- Covers the screws where a robot's arm tube meets a joint, so that dust and spatter don't fill them and hands meet no hard edges.
- Datum: the joint face, positive along the tube.
- Flange: 110 mm across, from 0 to 5 mm. Twelve screw heads stand on it up to +9 mm, within 109 mm across.
- Tube: 90 mm outside, from +5 mm. Four button heads on its wall, centred at +14 mm, 7.6 mm across and 2.2 mm high.
- The next housing is 115 mm across. Stay within 120 mm across and 30 mm of length.
- It waits on the tube during assembly and is then pushed home. It comes off by hand for service.
- Outdoors, sun and spray. 600 a year.

It has to hold without fasteners and come off by hand, so it is an elastic sleeve. EPDM stands sun and weather.

Both gripping bores are moulded 2% small: 107.8 mm for the flange and 88.2 mm for the tube. The stretch holds the band in place.

The wide part is 10 mm long, just past the flange's screw heads. From there it tapers to the tube and ends at 24 mm. The narrow lip grips between 22 and 24 mm, beyond the button heads, so it never has to stretch over them. The band is pushed home wide end first.

The rim is moulded 116 mm across, and its wall is about 4 mm. Stretched over the flange it measures about 118 mm, which is within the 120 mm allowed and stands 1.5 mm proud of the neighbouring housing all round.

Every inside diameter widens toward the joint end, so a solid core draws straight out of a simple compression mould.

The part in build123d (millimetres):

```python
"""Band. Stretched over the flange and its screws."""

from types import SimpleNamespace
from build123d import *

SPIGOT = 1.5  # centring steps inside the module
GAP_DEPTH = 2
WEAR_WALL, WEAR_BOND = 0.5, 0.15  # the wear ring, and room for its coat and its adhesive
SEAL_WIDTH = 4
RING_HEIGHT = 2
RING_GAP = 1.4
HUB_GRIP, HUB_WEB, HUB_CLEAR, ENCODER_SHIM = 6, 1.5, 1, 0.5  # the output encoder's hub on the wire tube, and the shim that sets its air gap
BOARD_THICKNESS = 1.6
CAP_WALL = 2
COVER_RIM = 1.6
GASKET_SQUEEZED = 1
LARGE = SimpleNamespace(  # J1 to J3
    name="Large", shell_d=116, branch_d=115, branch_z=74, branch_x=64, shell_top=135, cap_top=137, blend=8,
    ring_d=116, ring_bore=96, cap_circle=106, cap_screw=2.5, cap_screw_length=10, branch_marks=(0,),
    recess_d=113, rim_bore=99, rim_z=118, room_d=106, ledge=7, ledge_circle=85, gear_room=34,
    screw=4, small_screw=3, face_circle=102, face_thread=8.5, face_drill=12.5, pilot_d=92, dowel=4,
    flange_d=110, flange_t=5, gap_ring=107.6, tube_d=17, tube_bore=14, tube_seal_d=23, tail_bearing=(17, 23, 4),
    size=25, gear_d=110, hat_d=88, hat_t=3.3, teeth_d=63.5, race_d=89, roller=3.8, outer_top=28,
    spline_d=85, spline_t=10, spline_circle=77, spline_screws=12, cam_t=8, cam_web=4.5, cam_circle=32,
    plate_d=93, plate_t=8.5, plate_spigot=76, seal_d=50, front_bearing=(40, 52, 7), rear_bearing=(30, 42, 7),
    housing_d=76, housing_flange=5, rear_wall=9.5, shaft_bore=20, wave_spring=(35, 41, 0.5), lead_r=31.2, lead_hole=5.5,
    stator_d=70, stack=25, winding=4, stator_bore=51, stator_rim=2, rotor_bore=40,
    brake_d=56, brake_length=15, brake_circle=49, brake_screw=3, rotor_ring=(42, 50), output_ring=34, output_track=27, encoder_hub=22,
    standoff=22, standoff_circle=64.6, board_d=75, board_flat=31, bundle=3.4, side_tie=(46, -4, 106),
    face_screw_length=35, long_screw=20, cam_screw_length=10, keeper_length=12, brake_screw_length=16, ledge_pin=5, ledge_pin_length=16,
    rated=138, peak=150)  # the motor's 1.73 N m all day through a gear of 80%, within the gear's 140. The controller sets the peak
SMALL = SimpleNamespace(  # J4 to J6
    name="Small", shell_d=81, branch_d=80, branch_z=56, branch_x=46, shell_top=102, cap_top=102, blend=7,
    ring_d=77.6, ring_bore=63, cap_circle=71.6, cap_screw=2, cap_screw_length=8, branch_marks=(0, 270),
    recess_d=78, rim_bore=67.2, rim_z=89, room_d=72, ledge=6.5, ledge_circle=61, gear_room=24,
    screw=3, small_screw=2.5, face_circle=64, face_thread=6, face_drill=8, pilot_d=55, dowel=3,
    flange_d=74, flange_t=4, gap_ring=71.6, tube_d=10, tube_bore=8, tube_seal_d=14, tail_bearing=(10, 15, 4),
    size=14, gear_d=70, hat_d=54, hat_t=2.4, teeth_d=35.6, race_d=53.6, roller=2.8, outer_top=20,
    spline_d=50, spline_t=6, spline_circle=44, spline_screws=8, cam_t=5, cam_web=3, cam_circle=19.5,
    plate_d=68, plate_t=6, plate_spigot=53, seal_d=32, front_bearing=(25, 32, 4), rear_bearing=(20, 27, 4),
    housing_d=55, housing_flange=4, rear_wall=6.5, shaft_bore=12.5, wave_spring=(23, 26, 0.35), lead_r=21.9, lead_hole=4,
    stator_d=50, stack=8, winding=4, stator_bore=35, stator_rim=1.6, rotor_bore=26,
    brake_d=39, brake_length=12, brake_circle=34, brake_screw=2, rotor_ring=(32, 38), output_ring=29, output_track=22.5, encoder_hub=14,
    standoff=20, standoff_af=5, standoff_circle=45.6, board_d=54, board_flat=22, bundle=3, side_tie=(28, 0, 82),
    face_screw_length=25, long_screw=16, cam_screw_length=8, keeper_length=10, brake_screw_length=12, ledge_pin=4, ledge_pin_length=12,
    rated=14, peak=28)  # the gear's largest average torque; the motor could give 17
for J in (LARGE, SMALL):  # the stack, from the seam to the cap
    J.seal_bore = J.gap_ring + 2 * GAP_DEPTH
    J.gap_ring_z = J.flange_t / 2 + 0.2
    J.wear_seat, J.wear_top = J.seal_bore + 2 * WEAR_WALL + WEAR_BOND, J.flange_t + 0.6
    J.gear_bore = J.seal_bore - 0.4
    J.hat_top = J.flange_t + J.hat_t
    J.inner_top = J.outer_top + 1
    J.spline_top = J.inner_top + J.spline_t
    J.cam_top = J.spline_top - 2
    J.cam_z = J.cam_top - J.cam_t
    J.shaft_z = J.cam_z + J.cam_web
    J.seal_z = J.spline_top - SPIGOT
    J.front_bearing_z = J.seal_z + SEAL_WIDTH + 1
    J.plate_end = J.front_bearing_z + J.front_bearing[2]
    J.plate_top = J.spline_top + J.plate_t
    J.ledge_z = J.plate_top + J.housing_flange
    J.ledge_top = J.ledge_z + J.ledge
    J.pin_seat = J.plate_t - 1.5  # of the ledge pin, in the front plate
    J.pin_entry = J.ledge_pin_length - J.pin_seat - J.housing_flange  # and in the shell
    J.stack_z = J.plate_end + 1 + J.winding
    J.stack_top = J.stack_z + J.stack
    J.rear_bearing_z = J.stack_top + J.winding + 1
    J.spring_z = J.rear_bearing_z + J.rear_bearing[2]
    J.brake_z = J.rear_bearing_z + J.rear_wall
    J.brake_top = J.brake_z + J.brake_length
    J.brake_seat = J.rear_bearing[0] - 0.5
    J.ring_seat = J.rear_bearing[0] - 2  # also across the brake's two flats
    J.ring_z = J.brake_top + 0.5
    J.board_z = J.brake_z + J.standoff
    J.board_top = J.board_z + BOARD_THICKNESS
    J.disc_top = J.board_z - RING_GAP
    J.disc_z = J.disc_top - RING_HEIGHT
    J.shaft_top = J.shim_z = J.disc_z - ENCODER_SHIM
    J.tube_z, J.tube_top = 2, J.shim_z - HUB_WEB
    J.encoder_hub_z = J.tube_top - HUB_GRIP
    J.tail_bearing_top = J.encoder_hub_z - HUB_CLEAR
    J.tail_bearing_z = J.tail_bearing_top - J.tail_bearing[2]
    J.hub_top = J.flange_t + 8
    J.seal_track = J.front_bearing[0] - 0.1  # the front bearing passes over it untouched
    J.beside = J.bundle / 2 + 2.2  # from a bundle to the post that it is tied to
    J.cover_z = J.cap_top - CAP_WALL - COVER_RIM
    J.recess_z = J.cover_z - GASKET_SQUEEZED
UPPER_TUBE_D = 90
BAND_RIM, BAND_LENGTH = 10, 24
BAND_STRETCH = 0.02  # its bores are moulded this much under size


def corners(steps):
    """(radius, z) round a half section that is given as (diameter, z) or (diameter, z, chamfer)."""
    spots, out = [Vector(d / 2, z) for d, z, *_ in steps], []
    for k, (here, step) in enumerate(zip(spots, steps)):
        near = (spots[k - 1], spots[(k + 1) % len(spots)])
        out += [here + (other - here).normalized() * step[2] for other in near] if len(step) > 2 else [here]
    return [(round(p.X, 4), round(p.Y, 4)) for p in out]


def half_section(steps):
    with BuildSketch(Plane.XZ) as sketch:
        Polygon(*corners(steps), align=None)
    return sketch.sketch


BOARD_FLATS = (0, 240)  # where the bus and the motor's leads pass the board's rim
MOTOR_SIDE = Rot(0, 0, BOARD_FLATS[1])
LARGE.sockets = {"J1": Pos(26, 0), "J2": Rot(0, 0, 128) * Pos(24, 0) * Rot(0, 0, -90), "J3": MOTOR_SIDE * Pos(25.5, 0), "J4": MOTOR_SIDE * Pos(27.5, 12.5), "J5": MOTOR_SIDE * Pos(27, -14)}
SMALL.sockets = {"J1": Pos(18.5, 0), "J2": Rot(0, 0, 120) * Pos(21, 0), "J3": MOTOR_SIDE * Pos(18.5, 0), "J4": MOTOR_SIDE * Pos(18.5, 10), "J5": MOTOR_SIDE * Pos(18.7, -11)}


def band_steps():
    rim, lip = (d * (1 - BAND_STRETCH) for d in (LARGE.flange_d, UPPER_TUBE_D))
    return [(rim, 0), (LARGE.shell_d, 0), (LARGE.shell_d - 0.4, BAND_RIM), (UPPER_TUBE_D + 3, BAND_LENGTH), (lip - 0.2, BAND_LENGTH), (lip, BAND_LENGTH - 2), (rim - 0.3, BAND_RIM)]


with BuildPart() as part:
    revolve(half_section(band_steps()))

result = part.part
```
